Up to ten round blanks, 100 kg in all, stand on this plate while a lift raises them between three upright rods; 1,200 plates a year. Measure from the stack's axis. Three pivots stand at radius 72, at 34.4° and every 120° on. About each pivot a 16 mm rod swings at radius 75, so that the rods stand 36 from the axis for a 55 blank and 123.5 for a 230 one. At rest the plate lies on the three pivot screws' heads, 16 across. A hub below has a 19.8 spigot and a 36 shoulder. The next station's rod can come within 99.2 of the axis. The operator sets the rods by blank diameter and needs to see it here. Coolant drips on it.

The rods must pass through the plate at every setting, so it has three curved slots on the rods' own 75 mm arcs. They are 16.8 wide, 0.4 clear each side. Beyond a blank of about 194 the rods stand outside the plate, so the slots run out through its rim. Nothing then keeps the plate from turning, and after about 60° all three slots lie over the pivot screws' heads: these are 0.8 narrower than the slots, so plate and stack can drop past them. So the sleeve's designer is asked to make the sleeve under each head, 24 across, 10 longer and to bore it 17 wide and 10 deep, so that the head sinks in flush: the sleeve's rim is too wide for the slot, and a wet plate can't lift it off. The plate itself stays as it is, and will lie on the rims at the same height. Until those sleeves are fitted the plate can still drop, so no blank over 190 may be stacked on it.

The plate is 195 across, which leaves 99.2 - 97.5 = 1.7 to the next station's rod. It is 3 mm mild steel: the blanks are stiff discs, and the hub pushes from directly below them.

One laser set-up cuts the outline and engraves a scale beside each slot, 0.3 deep, at 55 and from 60 to 180 in tens with longer marks at the twenties. The operator couldn't read a diameter from bare marks, so 60, 120 and 180 are engraved at the inner ends of theirs, 4 high, in straight strokes. At 180 the slots' open mouths let the plate turn by nearly 3°, so it is turned clockwise against the rods before it is read.

The scale saves a separate gauge from 55 to 180 only. Blanks over 180 have no mark, and for them the rods must be set against a blank, with a 0.5 feeler at each of the three. A longer scale can't cure this: at 190 the rods reach only 2 into the plate's rim, and from 194 nothing keeps its marks in line with them. The lead engineer must choose: accept the blank and feeler over 180, or have a scale for every size on the station's turning base, which moves the rods but lies below the plate, not here. The 20 mm centre hole takes the hub's spigot, which is welded in before both are blackened.

The model, in CadQuery:

```python
"""Carrier plate."""

import math
import cadquery as cq

PIVOT_R = 72
SWING_ARM = 75
BLANK_D = 172
ROD_D = 16
ROD_ANGLE = -17
ROD_PLAY = 0.5
ROD_R = (BLANK_D + ROD_D) / 2 + ROD_PLAY
PIVOT_ANGLE = ROD_ANGLE + math.degrees(math.acos((PIVOT_R**2 + ROD_R**2 - SWING_ARM**2) / (2 * PIVOT_R * ROD_R)))
CARRIER_T = 3
CARRIER_D = 195
CARRIER_SLOT_ANGLES = (27, 117)
SCALE_BLANKS, TICK_W, TICK_DEPTH = (55, *range(60, 181, 10)), 0.3, 0.3
FIGURE_H, FIGURE_INWARD = 4, 13  # the second from the rod's edge to a figure's foot
DIGITS = {  # the corners of each digit's strokes, in halves of its height
    "0": [(0, 0), (1, 0), (1, 2), (0, 2), (0, 0)],
    "1": [(0.5, 0), (0.5, 2)],
    "2": [(1, 0), (0, 0), (0, 1), (1, 1), (1, 2), (0, 2)],
    "6": [(1, 2), (0, 2), (0, 0), (1, 0), (1, 1), (0, 1)],
    "8": [(1, 1), (1, 2), (0, 2), (0, 0), (1, 0), (1, 1), (0, 1)],
}


def polar(radius, angle, centre=(0, 0)):
    return centre[0] + radius * math.cos(math.radians(angle)), centre[1] + radius * math.sin(math.radians(angle))


def circle(pcd, count, start=0, centre=(0, 0)):
    return [polar(pcd / 2, start + k * 360 / count, centre) for k in range(count)]


PIVOTS = circle(2 * PIVOT_R, 3, PIVOT_ANGLE)


def figure_strokes(blank, angle, pivot):
    """A blank's diameter at the inner end of its mark, with its top toward the slot."""
    unit, digits, strokes = (FIGURE_H - TICK_W) / 2, str(blank), []
    for k, digit in enumerate(digits):
        left = 1.6 * (k - len(digits) / 2) + 0.3
        corners = [polar(SWING_ARM - ROD_D / 2 - FIGURE_INWARD + unit * y, angle, polar(unit * (left + x), angle - 90, pivot)) for x, y in DIGITS[digit]]
        strokes += zip(corners, corners[1:])
    return strokes


def carrier_ticks():
    """Beside each slot, the rod's place for the smallest blank and for each 10 of the blank's diameter, with figures at each 60."""
    ticks = []
    for blank in SCALE_BLANKS:
        turn = math.degrees(math.acos((PIVOT_R**2 + SWING_ARM**2 - ((blank + ROD_D) / 2 + ROD_PLAY) ** 2) / (2 * PIVOT_R * SWING_ARM))) - 180
        for k, pivot in enumerate(PIVOTS):
            ticks.append([polar(SWING_ARM - ROD_D / 2 - inward, PIVOT_ANGLE + 120 * k + turn, pivot) for inward in (1.5, 5 if blank % 20 else 8)])
            if blank % 60 == 0:
                ticks += figure_strokes(blank, PIVOT_ANGLE + 120 * k + turn, pivot)
    return ticks


def carrier_blank():
    """Its three slots follow the rods from the smallest blank to the largest, and its rim clears the next station's rods at their widest."""
    plate = cq.Workplane("XY").circle(CARRIER_D / 2).circle(10).extrude(CARRIER_T)
    start, end = [PIVOT_ANGLE - 180 + angle for angle in CARRIER_SLOT_ANGLES]
    middle, half = (start + end) / 2, (ROD_D + 0.8) / 2
    pivot = PIVOTS[0]
    slot = (
        cq.Workplane("XY")
        .moveTo(*polar(SWING_ARM + half, start, pivot))
        .threePointArc(polar(SWING_ARM + half, middle, pivot), polar(SWING_ARM + half, end, pivot))
        .threePointArc(polar(half, end + 90, polar(SWING_ARM, end, pivot)), polar(SWING_ARM - half, end, pivot))
        .threePointArc(polar(SWING_ARM - half, middle, pivot), polar(SWING_ARM - half, start, pivot))
        .threePointArc(polar(half, start - 90, polar(SWING_ARM, start, pivot)), polar(SWING_ARM + half, start, pivot))
        .close()
        .extrude(CARRIER_T)
    )
    for k in range(3):
        plate = plate.cut(slot.rotate((0, 0, 0), (0, 0, 1), 120 * k))
    return plate


def make_carrier_plate():
    grooves = []
    for (x0, y0), (x1, y1) in carrier_ticks():
        groove = (
            cq.Workplane("XY")
            .box(math.hypot(x1 - x0, y1 - y0), TICK_W, TICK_DEPTH, centered=(True, True, False))
            .rotate((0, 0, 0), (0, 0, 1), math.degrees(math.atan2(y1 - y0, x1 - x0)))
            .translate(((x0 + x1) / 2, (y0 + y1) / 2, CARRIER_T - TICK_DEPTH))
        )
        grooves.append(groove.val())
    return cq.Workplane(obj=carrier_blank().val().cut(*grooves).clean())


result = make_carrier_plate()
```
